Behind the wearer's waist, one cross member ties together the two hip arms of a walking brace and carries the battery case. Its datum is the middle of the back. Each arm comes in from its side as a flat bar, 62 mm high and 12 mm thick, with four M6 threads in a pattern 40 mm wide and 44 mm high; at the narrowest setting the inner pair stands 15 mm from the middle, and the fitter must be able to move each arm out by up to 60 mm in 20 mm steps. A hip drive can twist an arm with 123 N m about the side-to-side axis. The case at the back and a back plate at the front are held by M5 screws at 118 and 40 mm either side, all 37 mm above and below the middle. Sixty a year, used outdoors, and mass counts.

Both arms have to slide sideways and still be held square, so the beam is a shallow channel that they lie in. It is milled from 6061-T6 and painted.

The channel is 62.6 mm high and 12 mm deep, so each arm lies flush with 0.3 mm a side. Lips of 11.7 mm above and below guide the arm. They are the full 20 mm thick and hold the M5 threads.

Rows of countersunk M6 holes stand at 15, 35, 55, 75, 95 and 115 mm from the middle on each side. Any two holes 40 mm apart fit an arm, which gives four settings. The last hole sets the length of 252 mm. Twisting by 123 N m over rows 44 mm apart puts 2.8 kN on two screws, or 1.4 kN each.

Between the rows, two slots of 100 × 22 mm take out metal and stay about 4 mm clear of the countersinks. Screw heads lie flush, so the case sits flat on the beam.

CAD program (FreeCAD, mm):

```python
"""Rear beam. z = 0 is its front face."""

import FreeCAD as App
import Part
from FreeCAD import Vector

CLEAR = {3: 3.4, 4: 4.5, 5: 5.5, 6: 6.6}
SINK = {3: 6.72, 6: 13.44}  # heads of ISO 10642
ARM_T = 12
ARM_H = 62
BEAM_W, BEAM_H, BEAM_T, BEAM_WINDOW = 252, 86, 20, (100, 22, 62)
BEAM_HOLES = (15, 35, 55, 75, 95, 115)
BEAM_ROW = 22
BEAM_CHANNEL, BEAM_LIP_Z, BACK_SCREW_X, CASE_SCREW_X = ARM_H + 0.6, 37, 40, 118
DOWN = Vector(0, 0, -1)


def bore(d, z0, z1, points=((0, 0),)):
    return [Part.makeCylinder(d / 2, z1 - z0, Vector(x, y, z0)) for x, y in points]


def holes(places, *steps):
    """Stepped holes that run down -z from each place; a step is (diameter, depth)."""
    return [Part.makeCylinder(d / 2, depth, place, DOWN) for place in places for d, depth in steps]


def countersunk(shape, places, depth, d=6):
    shape = shape.cut(holes(places, (CLEAR[d], depth)))
    sink_depth = (SINK[d] - CLEAR[d]) / 2
    return shape.cut([Part.makeCone(SINK[d] / 2, CLEAR[d] / 2, sink_depth, place, DOWN) for place in places])


def on_top(points, z):
    return [Vector(x, y, z) for x, y in points]


def both_ways(xs, y):
    return [(side * x, up * y) for x in xs for side in (-1, 1) for up in (-1, 1)]


def beam_windows():
    length, height, offset = BEAM_WINDOW
    r = height / 2
    s = length / 2 - r
    windows = []
    for x in (-offset, offset):
        outline = Part.Wire([
            Part.LineSegment(Vector(x - s, -r, 0), Vector(x + s, -r, 0)).toShape(),
            Part.Arc(Vector(x + s, -r, 0), Vector(x + s + r, 0, 0), Vector(x + s, r, 0)).toShape(),
            Part.LineSegment(Vector(x + s, r, 0), Vector(x - s, r, 0)).toShape(),
            Part.Arc(Vector(x - s, r, 0), Vector(x - s - r, 0, 0), Vector(x - s, -r, 0)).toShape(),
        ])
        windows.append(Part.Face(outline).extrude(Vector(0, 0, BEAM_T)))
    return windows


beam = Part.makeBox(BEAM_W, BEAM_H, BEAM_T, Vector(-BEAM_W / 2, -BEAM_H / 2, 0))
corners = [e for e in beam.Edges if abs(e.CenterOfMass.z - BEAM_T / 2) < 0.01]
beam = beam.makeFillet(6, corners)
beam = beam.cut(beam_windows())
beam = beam.cut(Part.makeBox(BEAM_W, BEAM_CHANNEL, ARM_T, Vector(-BEAM_W / 2, -BEAM_CHANNEL / 2, 0)))
beam = countersunk(beam, on_top(both_ways(BEAM_HOLES, BEAM_ROW), BEAM_T), BEAM_T - ARM_T)
beam = beam.cut(bore(5, 0, BEAM_T, both_ways((BACK_SCREW_X, CASE_SCREW_X), BEAM_LIP_Z)))

result = beam
Part.show(result)
```
